Between the shoulder and elbow of a robot arm runs a hollow link, 3,000 a year, with its two seam planes 283.4 mm apart. At each plane it meets a cast neck of 89 mm outside and 78 mm inside diameter, whose end face lies 1.2 mm past the plane and has twelve radial V recesses with flanks at 30° to that face, one of them wider, both wide ones in line. A two-part clamp, 111 mm outside and 11 mm wide, pulls on a 2 mm high wedge ridge with 30° flanks and its crest 3 to 3.6 mm from the plane, and a 12.7 mm wide rubber band covers it. The link carries up to 150 Nm of bending and, when it stands upright and the base axis turns the arm, up to 150 Nm of twist, and five wires run through it.

Stiffness decides this link, since any bend is multiplied at the tool. I turn it from thick-walled 6061-T6 tube of over 111 mm, down to 86 mm outside and 78 mm inside. Its second moment is 868,000 mm⁴, so 150 Nm gives only 150,000 x 43 / 868,000 = 7.4 MPa. Over the whole length, 150 Nm would tilt the far end by 150,000 x 283 / (69,000 x 868,000) = 0.0007 rad. As much twist gives 150,000 x 43 / 1,736,000 = 3.7 MPa and turns the far end by 150,000 x 283 / (26,000 x 1,736,000) = 0.0009 rad.

The bore keeps the necks' 78 mm from end to end, so wires meet no step. Each end widens to a 111 mm collar, level with the clamp, so that the rubber band slides over it onto the clamp. A cone 16 mm long leads down to the tube.

Teeth are cut straight across the whole end wall and reach 2 mm into the recesses. Turning both ridges and cutting both sets of teeth on one piece keeps the two seams parallel and in line, which a welded-on end would not.

The part in CadQuery (millimetres):

```python
"""Upper tube."""

import math
import cadquery as cq

UPPER_ARM = 425
SHOULDER_OFFSET = 137.8
OUTPUT = 67
PORT = SHOULDER_OFFSET - OUTPUT
BAND = 6.5
SEAM_NECK, SEAM_BORE, SEAM_TEETH = 44.5, 39, 12
FLANK = math.tan(math.radians(30))
RIDGE_HEIGHT, RIDGE_NEAR, RIDGE_FAR = 2, 3, 3.6
# each spans the whole wall of its neck; the wide one only clocks the seam, and bears on nothing
TOOTH_ROOT, TOOTH_TIP, TOOTH_APEX, TOOTH_KEY_APEX = 1.6, -0.8, -1.3, -1.8
TUBE_R, TUBE_BORE, FLARE_R, COLLAR, FLARE = 43, 39, 55.5, 4, 16
LENGTH = UPPER_ARM - 2 * PORT


def half_section(points):
    """Half section through (radius, z) points; a third number chamfers that corner, or rounds it if negative."""
    outline = [p[:2] for p in points]
    section = cq.Sketch().polygon(outline + outline[:1])
    for r, z, size in (p for p in points if len(p) == 3):
        corner = section.reset().vertices(cq.selectors.NearestToPointSelector((r, z, 0)))
        if size > 0:
            corner.chamfer(size)
        else:
            corner.fillet(-size)
    return section.reset()


def ridge():
    """The wedge that a clamp grips, from the seam outward."""
    run, crest = RIDGE_HEIGHT * FLANK, SEAM_NECK + RIDGE_HEIGHT
    return [(SEAM_NECK, RIDGE_NEAR - run), (crest, RIDGE_NEAR), (crest, RIDGE_FAR), (SEAM_NECK, RIDGE_FAR + run)]


def tooth_prism(angle, apex):
    high = TOOTH_ROOT + 0.3
    half_width = (high - apex) / FLANK
    return (
        cq.Workplane("YZ", origin=(SEAM_BORE - 2, 0, 0))
        .polyline([(0, apex), (half_width, high), (-half_width, high)])
        .close()
        .extrude(SEAM_NECK - SEAM_BORE + 3)
        .rotate((0, 0, 0), (0, 0, 1), angle)
    )


def tooth_gaps():
    gaps = (
        cq.Workplane("XY", origin=(0, 0, TOOTH_TIP - 0.2))
        .circle(SEAM_NECK + 0.5)
        .circle(SEAM_BORE - 0.5)
        .extrude(TOOTH_ROOT - TOOTH_TIP + 0.2)
    )
    for k in range(SEAM_TEETH):
        gaps = gaps.cut(tooth_prism(360 * k / SEAM_TEETH, TOOTH_APEX if k else TOOTH_KEY_APEX))
    return gaps


def upper_tube_profile():
    end = [
        (TUBE_BORE, TOOTH_TIP),
        (SEAM_NECK, TOOTH_TIP),
        *ridge(),
        (SEAM_NECK, BAND),
        (FLARE_R, BAND, 0.5),
        (FLARE_R, BAND + COLLAR, -4),
        (TUBE_R, BAND + COLLAR + FLARE, -10),
    ]
    return end + [(p[0], LENGTH - p[1], *p[2:]) for p in reversed(end)]


gaps = tooth_gaps()

tube = (
    cq.Workplane("XZ")
    .placeSketch(half_section(upper_tube_profile()))
    .revolve(360, (0, 0, 0), (0, 1, 0))
    .cut(gaps)
    .cut(gaps.rotate((0, 0, 0), (1, 0, 0), 180).translate((0, 0, LENGTH)))
)

result = tube
```
